Design the track belt for the swinging front arm of a stair-climbing wheelchair; we need 200 a year.

It runs round a driven pulley and a tip idler, 300 mm apart. The pulley is 233 mm in diameter and has 30 round pockets, 20 mm in diameter, 6 mm deep and 20 mm wide, closed at both ends. The idler is 134 mm and has a groove 20 mm wide and 7 mm deep. It shifts 4 mm either way for tension. Two 64 mm rollers with the same groove back one straight run from inside. The arm's plates stand 54 mm apart, with the belt midway. When the chair drives on the level, the floor is 155 mm below the pulley's axis, and the belt must clear a 20 mm sill.

It pulls 1.6 kN, and 3.1 kN at peak, at 0.14 m/s, over concrete, wood and carpeted step edges. It must grip an edge without marking it, and stay on its pulley without flanges.

Rubber grips the step but would stretch under 3.1 kN, so natural rubber is press-moulded and cured on an endless woven aramid ply, 48 by 1.6 mm. The rubber is grey and filled with silica, since carbon black would mark the steps. At peak the ply sees 3,100/77 = 40 MPa. It lies 3 mm above the pulley's face, where 30 pockets work out at a 25 mm pitch. The loop then takes 48 teeth.

The teeth are round, 5.5 mm high and 19 mm wide. In the closed pockets they have 0.5 mm a side, so they guide the belt as well as drive it. About 16 are in mesh on the pulley, near 200 N each.

The band is 50 mm wide, 2 mm clear of each plate, and 7 mm thick. Cleats 10 mm high stand over every second tooth, wider at the root so that an edge doesn't fold them. Over the cleats the radius is 133.5 mm, which leaves 21.5 mm to the floor.

CAD program (CadQuery, mm):

```python
"""Arm belt."""

from math import asin, cos, degrees, pi, radians, sin, sqrt
import cadquery as cq

BELT_W, BELT_T, CORD, CLEAT_H, BELT_PITCH = 50, 7, 3, 10, 50
TOOTH_R, TOOTH_H, TOOTH_W, TOOTH_PITCH = 9, 5.5, 19, BELT_PITCH / 2  # round drive teeth inside the belts
PLY_W, PLY_T = 48, 1.6  # the woven aramid ply that carries a belt's pull
ARM_PULLEY_D = 233
TIP_IDLER_D = 134
ARM_LENGTH = 300
ARM_ANGLE = 105
ARM_LOOP = (ARM_PULLEY_D, TIP_IDLER_D, ARM_LENGTH)


def polar(radius, angle, centre=(0, 0)):
    return centre[0] + radius * cos(radians(angle)), centre[1] + radius * sin(radians(angle))


def turned(point, angle, centre=(0, 0)):
    return polar(point[1], angle + 90, polar(point[0], angle, centre))


def wrap(r1, r2, span):
    """The outline of a taut band round two wheels, drawn at the belt's lower edge."""
    leave = 90 - degrees(asin((r1 - r2) / span))
    return (
        cq.Workplane("XY", origin=(0, 0, -BELT_W / 2))
        .moveTo(*polar(r1, leave))
        .threePointArc((-r1, 0), polar(r1, -leave))
        .lineTo(*polar(r2, -leave, (span, 0)))
        .threePointArc((span + r2, 0), polar(r2, leave, (span, 0)))
        .close()
    )


def stations(r1, r2, span, pitch, phase):
    """Evenly spaced places (point, outward angle) on a loop round two wheels, the first at angle phase on the first wheel."""
    leave = pi / 2 - asin((r1 - r2) / span)
    first, run, second = r1 * 2 * (pi - leave), span * sin(leave), r2 * 2 * leave
    length, out = first + second + 2 * run, []
    count, normal = round(length / pitch), degrees(leave)
    for k in range(count):
        s = ((radians(phase) - leave) * r1 + k * length / count) % length
        if s < first:
            angle = normal + degrees(s / r1)
            out.append((polar(r1, angle), angle))
        elif s < first + run:
            out.append((turned((r1, s - first), -normal), -normal))
        elif s < first + run + second:
            angle = degrees((s - first - run) / r2) - normal
            out.append((polar(r2, angle, (span, 0)), angle))
        else:
            out.append((turned((r2, s - first - run - second), normal, (span, 0)), normal))
    return out


def ply(first, second, span):
    """The endless woven ply in a belt; it stands on the floor of the mould."""
    r1, r2 = first / 2 + CORD, second / 2 + CORD
    inside = wrap(r1 - PLY_T / 2, r2 - PLY_T / 2, span).extrude(PLY_W)
    return wrap(r1 + PLY_T / 2, r2 + PLY_T / 2, span).extrude(PLY_W).cut(inside)


def belt(first, second, span, phase):
    """Rubber track round two pulleys, cured on its ply, with cleats outside and drive teeth inside; z = 0 is its middle."""
    r1, r2 = first / 2, second / 2
    places = [
        cq.Location(cq.Vector(*point), cq.Vector(0, 0, 1), angle)
        for point, angle in stations(r1 + CORD, r2 + CORD, span, TOOTH_PITCH, phase)
    ]
    crest, sunk = BELT_T - CORD + CLEAT_H, TOOTH_R - TOOTH_H - CORD
    root = 1 - CORD
    half = sqrt(TOOTH_R**2 - (root - sunk) ** 2)

    cleat = (
        cq.Workplane("XY", origin=(0, 0, -BELT_W / 2))
        .polyline([(0, -12), (crest, -8), (crest, 8), (0, 12)])
        .close()
        .extrude(BELT_W)
    )
    tooth = (
        cq.Workplane("XY", origin=(0, 0, -TOOTH_W / 2))
        .moveTo(root, half)
        .threePointArc((sunk - TOOTH_R, 0), (root, -half))
        .close()
        .extrude(TOOTH_W)
    )
    return (
        wrap(r1 + BELT_T, r2 + BELT_T, span)
        .extrude(BELT_W)
        .cut(wrap(r1, r2, span).extrude(BELT_W))
        .union(cq.Workplane("XY").pushPoints(places[::2]).eachpoint(cleat.val()))
        .union(cq.Workplane("XY").pushPoints(places).eachpoint(tooth.val()))
        .cut(ply(first, second, span))
    )


result = belt(*ARM_LOOP, 282 - ARM_ANGLE)
```
